- Upper shell of a round floor robot, 350 mm across; 200,000 a year. Origin: floor centre, front −y, left +x, mm.
- Chassis: 2.9 screws from below, seats z 72, at (−45,80) (70,71) (133.5,98) (−89,139.5) (0,153) (±78,−132).
- Bumper covers the front half, moves back 4 and sways inward 2.5 at a flank.
- Top panels lie at z 84.2: screws (±125,−75) (±62,−128), 6 x 3 magnets (±122,−34) (±45,140).
- Dust bin drops in: x ±74, y −1.8 to 54.5, z 31 to 80, with a key rib on its right end to x −80 at y 12.5; ducts meet its front, back and left end.
- Turret cap, 84 square at (0,−60), slides back 1.5 on z 82.6. It may carry 200 N; lidar feet at (±47,−80) (46,−52) (−47,−32), z 71.6, can take it.
- Rear: dock contacts (±29, z 56), nozzle (0, z 64), dust port x 103–123, z 35–50, exhaust x −122 to −100.
- Key board: screws (±33,−123), z 75.8; 3 mm key plungers pass the deck at (0,−123) (±20,−123).
- Wall sensor and speaker hang at (−152,−39) (−155,33), z 76.
- Under the deck, to be held down: water tank, top z 72.6, its hose elbows (0,110) (20,90), top z 78.2, and refill valve behind the nozzle hole, top z 69. To be cleared: mop motors' rear bearings (±20,142), top z 81.4.

One moulding can carry the panels, guide the bin and form the rear wall, so I mould it in PC-ABS, which is tough enough for knocks. The outer wall is 2.8 mm and the deck 3 mm.

The bin's well hangs from the deck with 2 mm walls. It is notched where the ducts meet the bin, and slim ribs locate the bin with 0.15 mm of play. The front wall is left out to give the bumper its stroke.

Under the turret a ledge carries the cap. Four hollow props end 0.2 mm above the lidar's feet, so a load closes that gap and goes on to the chassis: 200 N shared by four rings of 7.4 by 4.8 mm is about 2 MPa.

The dock openings and speaker slots face sideways, so slides form them. Two panel holes are 0.9 mm longer than the others, because two large mouldings never shrink quite alike.

CAD program (FreeCAD, mm):

```python
"""Top housing."""

import math
import FreeCAD as App
import Part
from FreeCAD import Vector

SHELL, WALL, THIN, DRAFT = 2.8, 2, 1.6, 0.6
SHUT_OFF = 3  # lean of an edge along which the mould's halves shut on each other
PILOT, CLEAR, BOSS = 1.8, 2.5, 5  # for 2.2 thread-forming screws
BIG_PILOT = 2.3
BIG_BOSS = 6
SHRINK_PLAY = 0.9  # room in a hole or slot far from the others, for the scatter of two large mouldings' shrinkage
LEAD_IN = 0.4
BOND = 0.12  # play of a glued seat
DOWEL = 1.8
SIDES = (1, -1)  # left, right
RADIUS = 175
SKIRT = 27
TOP = 87
FLOOR = 31
CEILING, DECK = 81, 84  # faces of the top housing's deck
PANEL_R = 163.8
FRONT_R = 165
NOSE_Y, NOSE_R = 4.5, 161.6  # front of the deck, set back for the bumper's stroke and sway
GAP_REAR = 5
GAP_SLANT = 40
KEY_Y = -123
KEY_PITCH = 20
KEY_BOARD_Z = 74.2
KEY_SCREWS = [(s * 33, KEY_Y) for s in SIDES]
PANEL_SCREWS = [(s * x, y) for x, y in ((125, -75), (62, -128)) for s in SIDES]
PANEL_SEAT, PANEL_CUP = 78.5, 5.7
MAGNETS, MAGNET_Z = [(s * x, y) for x, y in ((122, -34), (45, 140)) for s in SIDES], 81.6
MAGNET_GAP = 1.5  # between each pair, so that a fingertip lifts the lid
MAGNET_BOSS = 8.6
PILLARS, PILLAR_Z = [(-45, 80), (70, 71), (133.5, 98), (-89, 139.5), (0, 153), (78, -132), (-78, -132)], 72
SKIRT_NOTCH_X = 57
VENT_X, VENT_Z, VENT_PITCH, VENT_COUNT = [(-131, -98), (-94, -74), (-70, -50)], 43, 3.6, 8
SPEAKER_ANGLE, SPEAKER_Z = 168, 60
CONTACT_X = 29
CONTACT_Z = 56
INLET_Z, VALVE = 64, 10  # refill valve, and its square body
HANGER_Z, HANGER_DEPTH, HANGER_DOWEL = 76, 6.5, 6  # seat, hole and dowel of the bosses under the deck
DECK_FORKS = [(-128, 22, 150, 2.4), (-100, -20, 90, 2.4), (-112, -62, 150, 2), (-72, -92, 160, 4.2)]
WALL_SENSOR_ANGLE = 194.5
LIDAR_Y = -60
RECESS = 42.5
RING_Z = 82.6
LEDGE, LEDGE_Z, LEG_D, LEG_Z = 34, 80.4, 4.4, 75.8  # the cap slides on a ledge of the deck, its legs in slots
TURRET_STROKE, TURRET_SEATS, TURRET_SENSOR = 1.5, (39.2, 50), (39, -5)  # a blow pushes the cap back against its spring
TURRET_SPRING = (4, 0.35, TURRET_SEATS[1] - TURRET_SEATS[0])  # outside, wire, fitted length
LIDAR_Z = 70
LIDAR_FEET = [(-47, -20), (47, -20), (46, 8), (-47, 28)]
STAGES = [(0.6, 12, 46), (0.7, 12, 46), (0.8, 12, 46)]
MOP_X = 67.3
MOP_Y = 104
MOP_HEADING = 51
BIN_X = 74
BIN_Y = (-1.8, 54.5)
BIN_TOP = 80
FILTER_X = (-64, 14)
TRAP_Y = (19, 43)
TRAP_Z = (35, 50)
BIN_KEY_Y = 12.5
BIN_KEY = 6
CHUTE_TOP = 55
PORT_X = (103, 123)
TANK_TOP = 71
ELBOWS = [(0, 110, 20), (20, 90, 50)]
ELBOW_H = 5.6
BOARD_T = 1.6
UP = Vector(0, 0, 1)


def sin(degrees):
    return math.sin(math.radians(degrees))


def cos(degrees):
    return math.cos(math.radians(degrees))


def tan(degrees):
    return math.tan(math.radians(degrees))


def polar(r, angle, start=(0, 0)):
    return Vector(start[0] + r * cos(angle), start[1] + r * sin(angle), 0)


MOP_REACH = sum(module * (small + large) / 2 for module, small, large in STAGES)  # from the output back to the motor
MOP_MOTORS = [(s * (MOP_X - MOP_REACH * sin(MOP_HEADING)), MOP_Y + MOP_REACH * cos(MOP_HEADING)) for s in SIDES]
CAP_LEGS = [polar(42.4, a) for a in (45, 135, 225, 315)]
HANGER_ANGLES = (WALL_SENSOR_ANGLE, SPEAKER_ANGLE)
HANGERS = [polar(r, angle) for r, angle in zip((157, 158.6), HANGER_ANGLES)]
FRONT = App.Placement(Vector(), App.Rotation(Vector(1, 0, 0), 90))  # sketches in x and z; heights count forward
SIDE = App.Placement(Vector(), App.Rotation(Vector(1, 1, 1), 120))  # sketches in y and z; heights count to the left


# A profile is a list of edges that run counterclockwise; a sketch is a list of profiles.


def outline(corners):
    points = [Vector(p[0], p[1], 0) for p in corners]
    return [Part.LineSegment(a, b).toShape() for a, b in zip(points, points[1:] + points[:1])]


def arc(r, start, end, at):
    return Part.Arc(*(polar(r, angle, at) for angle in (start, (start + end) / 2, end))).toShape()


def belt(*arcs):
    """Arcs and the straight lines between them."""
    edges = []
    for this, following in zip(arcs, arcs[1:] + arcs[:1]):
        a = this.valueAt(this.LastParameter)
        b = following.valueAt(following.FirstParameter)
        edges += [this, Part.LineSegment(a, b).toShape()]
    return edges


def rect(x0, x1, y0, y1, r=0):
    (x0, x1), (y0, y1) = sorted((x0, x1)), sorted((y0, y1))
    if not r:
        return outline([(x0, y0), (x1, y0), (x1, y1), (x0, y1)])
    return belt(
        arc(r, -90, 0, (x1 - r, y0 + r)),
        arc(r, 0, 90, (x1 - r, y1 - r)),
        arc(r, 90, 180, (x0 + r, y1 - r)),
        arc(r, 180, 270, (x0 + r, y0 + r)),
    )


def panel(width, height, at):
    return rect(at[0] - width / 2, at[0] + width / 2, at[1] - height / 2, at[1] + height / 2)


def disc(d, at=(0, 0)):
    return [Part.makeCircle(d / 2, Vector(at[0], at[1], 0))]


def discs(d, places):
    return [disc(d, at) for at in places]


def pill(length, width, at=(0, 0), angle=0):
    r, half = width / 2, (length - width) / 2
    return belt(
        arc(r, angle - 90, angle + 90, polar(half, angle, at)),
        arc(r, angle + 90, angle + 270, polar(-half, angle, at)),
    )


def link(a, ra, b, rb):
    """Two circles and the tangents between them."""
    way = b - a
    heading = math.degrees(math.atan2(way.y, way.x))
    flare = math.degrees(math.acos((ra - rb) / way.Length))
    return belt(
        arc(ra, heading + flare, heading + 360 - flare, a),
        arc(rb, heading - flare, heading + flare, b),
    )


def squircle(half):
    """The turret's rounded square: four flat arcs and four tight ones."""
    corner, reach = 8.5, 25.5
    blend = math.degrees(math.atan2(corner, corner + reach))
    r = half + reach - math.hypot(corner, corner + reach)
    edges = []
    for turn in range(0, 360, 90):
        edges.append(arc(half + reach, turn - blend, turn + blend, polar(-reach, turn)))
        edges.append(arc(r, turn + blend, turn + 90 - blend, polar(corner * math.sqrt(2), turn + 45)))
    return edges


def outward(edge, parameter):
    return edge.tangentAt(parameter).cross(UP)


def shrunk(edges, d):
    """The profile with its sides moved in by d."""
    corners = []
    for before, edge in zip(edges[-1:] + edges[:-1], edges):
        a = outward(before, before.LastParameter)
        b = outward(edge, edge.FirstParameter)
        corners.append(edge.valueAt(edge.FirstParameter) - (a + b) * (d / (1 + a.dot(b))))
    moved = []
    for edge, start, end in zip(edges, corners, corners[1:] + corners[:1]):
        if isinstance(edge.Curve, Part.Circle):
            half = (edge.FirstParameter + edge.LastParameter) / 2
            middle = edge.valueAt(half) - outward(edge, half) * d
            moved.append(Part.Arc(start, middle, end).toShape())
        else:
            moved.append(Part.LineSegment(start, end).toShape())
    return moved


def drawn(sketch, z0, z1, lean=DRAFT, on=App.Placement()):
    """The sketch extruded from z0 to z1, its sides leaning in by the draft."""
    solids = []
    height = abs(z1 - z0)
    d = height * tan(lean)
    for edges in sketch:
        if not lean:
            foot = Part.Wire(edges).translated(UP * min(z0, z1))
            solid = Part.Face(foot).extrude(UP * height)
        elif len(edges) == 1:
            circle = edges[0].Curve
            solid = Part.makeCone(circle.Radius, circle.Radius - d, height, circle.Center + UP * z0, UP * math.copysign(1, z1 - z0))
        else:
            start = Part.Wire(edges).translated(UP * z0)
            end = Part.Wire(shrunk(edges, d)).translated(UP * z1)
            solid = Part.makeLoft([start, end] if z1 > z0 else [end, start], True, True)
        solids.append(solid.transformed(on.toMatrix()))
    return solids


def pad(part, sketch, z0, z1, lean=DRAFT):
    return part.fuse(drawn(sketch, z0, z1, lean)).removeSplitter()


def pocket(part, sketch, z0, z1, lean=DRAFT, on=App.Placement()):
    return part.cut(drawn(sketch, z0, z1, lean, on)).removeSplitter()


def holes(part, d, places, z0, z1):
    return pocket(part, discs(d, places), z0, z1, 0)


def bores(part, d, places, mouth, floor):
    """Seats with a lead-in at the mouth."""
    part = holes(part, d, places, mouth, floor)
    return pocket(part, discs(d + LEAD_IN, places), mouth, mouth + math.copysign(LEAD_IN, floor - mouth), 27)


def bosses(part, places, root, seat, d=BOSS, pilot=PILOT, depth=None):
    """Screw bosses from root to seat, cored down to the wall unless a depth is given."""
    part = pad(part, discs(d, places), seat, root, -DRAFT)
    return pocket(part, discs(pilot, places), seat, seat + math.copysign(depth or abs(seat - root), root - seat))


def dowelled(part, screws, dowels, root, seat, depth=None):
    """Screw bosses, each with a rib out to the dowel that clocks its part."""
    part = pad(part, [link(screw, 0.9, dowel, 1.2) for screw, dowel in zip(screws, dowels)], seat, root, -DRAFT)
    part = pad(part, discs(DOWEL, dowels), seat, seat + math.copysign(1.4, seat - root), 4)
    return bosses(part, screws, root, seat, depth=depth)


def cable_forks(part, forks, root, tip):
    return pad(part, [pill(5, 1.6, polar(gap / 2 + 0.8, heading + 90 * s, (x, y)), heading) for x, y, heading, gap in forks for s in SIDES], root, tip)


def behind(y):
    """All that lies behind the slanted gap which starts at y."""
    edge = [(PANEL_R, y), polar(30, GAP_SLANT, (PANEL_R, y)), (PANEL_R + 30, 200)]
    return outline(edge + [(-p[0], p[1]) for p in edge[::-1]])


def groove():
    """The trough between the rim and the top panels."""
    profile = [(0, DECK), (169.5, DECK), (171.7, TOP), (171.7, TOP + 1), (0, TOP + 1), (0, DECK)]
    return Part.Face(Part.makePolygon([Vector(r, 0, z) for r, z in profile])).revolve(Vector(), UP, 360)


def shell(inset, top, r=0):
    """The housing's plan raised from the skirt to the top, where r rounds the edge of its rear."""
    rear = drawn([disc(2 * (RADIUS - inset))], SKIRT, top)[0]
    if r:
        rear = rear.makeFillet(r, [e for e in rear.Edges if abs(e.CenterOfMass.z - top) < 0.01])
    rear = rear.common(drawn([behind(GAP_REAR + 1.4 * inset)], SKIRT, top)[0])
    nose = drawn([disc(2 * (NOSE_R - inset), (0, NOSE_Y))], SKIRT, top)[0]
    nose = nose.rotated(Vector(0, NOSE_Y, 0), UP, 90)  # the cone's seam goes to the rear
    return rear.fuse(nose).removeSplitter()


def rear_openings():
    """Exhaust slots, contact windows, refill hole and dust port."""
    slots = [rect(x0, x1, z, z + 1.7) for x0, x1 in VENT_X for z in (VENT_Z + k * VENT_PITCH for k in range(VENT_COUNT))]
    contacts = [pill(21, 8, (s * CONTACT_X, CONTACT_Z)) for s in SIDES]
    return [*slots, *contacts, disc(8, (0, INLET_Z)), rect(*PORT_X, *TRAP_Z, 3)]  # refill hole and dust port


def speaker_slots():
    y = RADIUS * sin(SPEAKER_ANGLE)
    return [pill(length, 1.6, (y, SPEAKER_Z + 3.2 * k)) for k, length in zip(range(-2, 3), (8, 14, 16, 14, 8))]


def bin_well(more=0, r=4):
    return rect(-BIN_X - 3.6 - more, BIN_X + 3.6 + more, BIN_Y[0] - 1.6 - more, BIN_Y[1] + 1.6 + more, r + more)


def bin_key(more=0):
    """A rib on the bin's right end runs in a channel of the well, so that the bin goes in one way only."""
    return rect(-BIN_X - BIN_KEY - more, 1 - BIN_X, BIN_KEY_Y - 1.1 - more, BIN_KEY_Y + 1.1 + more)


def on_turret(edges, back=0):
    return [e.translated(Vector(0, LIDAR_Y + back, 0)) for e in edges]


def ring_plan(more=0, back=0):
    """The cap's foot, with a tongue that covers its spring."""
    tongue = rect(-3.5 - more, 3.5 + more, 0, TURRET_SEATS[1] + more)
    return [on_turret(squircle(RECESS - 0.5 + more), back), on_turret(tongue, back)]


def turret_seat(part):
    """The ledge, slots and spring trough of the cap, and the props that lead a foot's weight to the chassis."""
    slots = [leg + Vector(0, LIDAR_Y + TURRET_STROKE / 2, 0) for leg in CAP_LEGS]
    feet = [(x, y + LIDAR_Y) for x, y in LIDAR_FEET]
    half, (front, rear) = TURRET_SPRING[0] / 2 + 0.3, TURRET_SEATS
    part = pad(part, [on_turret(squircle(RECESS + 4))], CEILING, LEDGE_Z, 0)
    part = pad(part, [pill(9.6, 8.2, at, 90) for at in slots], LEDGE_Z, LEG_Z + 0.2)
    part = pad(part, [on_turret(rect(-half - THIN, half + THIN, front - 4, rear + THIN))], CEILING, RING_Z - 2 * half - THIN)
    part = pad(part, discs(7.6, feet), CEILING, LIDAR_Z + THIN + 0.2)
    part = pocket(part, discs(4.8, feet), LIDAR_Z + THIN, LEDGE_Z)
    part = pocket(part, [on_turret(squircle(LEDGE))], LEDGE_Z, DECK, 0)
    for back in (0, TURRET_STROKE):
        part = pocket(part, ring_plan(0.3, back), RING_Z, DECK, 0)
    part = pocket(part, [pill(LEG_D + TURRET_STROKE + 0.3, LEG_D + 0.5, at, 90) for at in slots], RING_Z, LEG_Z)
    part = pocket(part, [on_turret(rect(-half, half, front - 2.4, rear))], RING_Z, RING_Z - 2 * half)
    return pocket(part, [on_turret(turret_flag(0.6, TURRET_STROKE))], LEDGE_Z, RING_Z, 0)


def well_ribs():
    """They locate the bin against the push of its seals."""
    front, side = BIN_Y[0] - 0.15, BIN_X + 0.15
    return [*(rect(x - 0.6, x + 0.6, front - 2.6, front) for x in (-58, 58)), *(rect(s * side, s * (side + 4.6), y - 0.6, y + 0.6) for s, y in ((1, 6), (-1, 6), (-1, 46)))]


def front_opening():
    """Behind the bumper the wall is left out, and beside it the wall stops above the chassis floor."""
    front = drawn([rect(-2 * RADIUS, 2 * RADIUS, -2 * RADIUS, -4)], SKIRT, CEILING, SHUT_OFF)
    return front + drawn([rect(-FRONT_R - 0.6, FRONT_R + 0.6, -20, 20)], SKIRT, FLOOR + 0.3, SHUT_OFF)


def well_notches():
    """For throat, filter and trap door."""
    notches = (
        (rect(-42.5, 42.5, -8, 0), 66),
        (rect(FILTER_X[0] - 11, FILTER_X[1] + 11, BIN_Y[1] - 2, 62), BIN_TOP),
        (rect(BIN_X, 84, TRAP_Y[0] - 8.3, TRAP_Y[1] + 8.3), CHUTE_TOP + 3),
    )
    return [drawn([plan], FLOOR, top, SHUT_OFF)[0] for plan, top in notches]


def panel_holes(d):
    """The inner two locate the front panel; the outer two are slots."""
    return [pill(d + SHRINK_PLAY, d, at) for at in PANEL_SCREWS[:2]] + discs(d, PANEL_SCREWS[2:])


def turret_flag(more=0, travel=0):
    x, y = TURRET_SENSOR
    return rect(x - 0.7 - more, x + 0.7 + more, y - 4.5 - more, y - 0.5 + more + travel)


ribs = Part.makeCompound(drawn(well_ribs(), CEILING - 4, FLOOR + 0.3, -0.5))
ribs = pocket(ribs, [bin_well(r=0)], CEILING - 4, CEILING - 11, 30)  # lead-in

part = shell(0, TOP)
part = part.cut(groove())
part = part.cut(shell(SHELL, CEILING, WALL / 2)).removeSplitter()  # with a cove between the rear wall and the deck
for tool in front_opening():
    part = part.cut(tool).removeSplitter()
part = pocket(part, [rect(s * SKIRT_NOTCH_X - 0.6, s * SKIRT_NOTCH_X + 0.6, 160, 170) for s in SIDES], SKIRT, SKIRT + 1.5, 3)
# Finger notch behind the lid
part = pad(part, [rect(-22, 22, 158, 169.6, 4)], CEILING, DECK - 4.5)
part = pocket(part, [rect(-20, 20, 160, 168.6, 3)], DECK, DECK - 2.5, 5)
# Bin well
part = pad(part, [bin_well(WALL)], CEILING, FLOOR + 0.3)
feet = []
for edge in part.Edges:
    centre = edge.CenterOfMass
    if abs(centre.z - CEILING) < 0.01 and abs(centre.x) < BIN_X + 8 and BIN_Y[0] - 6 < centre.y < BIN_Y[1] + 6:
        feet.append(edge)
part = part.makeFillet(WALL / 2, feet)
part = pad(part, [bin_key(1 + WALL)], CEILING, FLOOR + 0.3)
part = pocket(part, [bin_well(), bin_key(1)], DECK, FLOOR)
part = part.cut(well_notches()).removeSplitter()
part = part.fuse(ribs).removeSplitter()
part = turret_seat(part)
part = holes(part, 4, [(k * KEY_PITCH, KEY_Y) for k in (-1, 0, 1)], CEILING, DECK)
# Cups for the panel's bosses and the lid's magnets
part = pad(part, panel_holes(9.4), CEILING, PANEL_SEAT - 1.8)
part = pocket(part, panel_holes(PANEL_CUP), DECK, PANEL_SEAT)
part = pocket(part, panel_holes(CLEAR), PANEL_SEAT - 2, PANEL_SEAT, 0)
part = pad(part, discs(MAGNET_BOSS + SHRINK_PLAY + 2 * THIN, MAGNETS), CEILING, MAGNET_Z - 1.6, 0)
part = pad(part, discs(9, MAGNETS), MAGNET_Z - 1.6, MAGNET_Z - MAGNET_GAP - 4.4)
part = holes(part, MAGNET_BOSS + SHRINK_PLAY, MAGNETS, DECK, MAGNET_Z)  # the magnets centre the lid
part = bores(part, 6 + BOND, MAGNETS, MAGNET_Z, MAGNET_Z - MAGNET_GAP - 3)
part = pad(part, [panel(1.4, 12, (x, 98)) for x in (-12, 8)], CEILING, TANK_TOP + THIN)  # these hold the tank down
part = pad(part, discs(2, ELBOWS), CEILING, TANK_TOP + THIN + ELBOW_H + 0.2)  # and these its elbows
part = bosses(part, PILLARS, CEILING, PILLAR_Z, BIG_BOSS, BIG_PILOT)
part = pad(part, [rect(-0.8, 0.8, 162, RADIUS - 2)], CEILING, INLET_Z + VALVE / 2 + 0.2)  # holds the refill valve down
part = holes(part, 12, MOP_MOTORS, CEILING, CEILING + 1.4)  # room for the mop motors' rear bearings
part = cable_forks(part, DECK_FORKS, CEILING, CEILING - 6)
part = dowelled(part, HANGERS, [polar(HANGER_DOWEL, angle + 90, at) for at, angle in zip(HANGERS, HANGER_ANGLES)], CEILING, HANGER_Z, HANGER_DEPTH)
part = bosses(part, KEY_SCREWS, CEILING, KEY_BOARD_Z + BOARD_T, depth=5.4)
part = pocket(part, rear_openings(), -100, -RADIUS - 10, 0, FRONT)
part = pocket(part, speaker_slots(), -165, -RADIUS - 10, 0, SIDE)

result = part
Part.show(result)
```
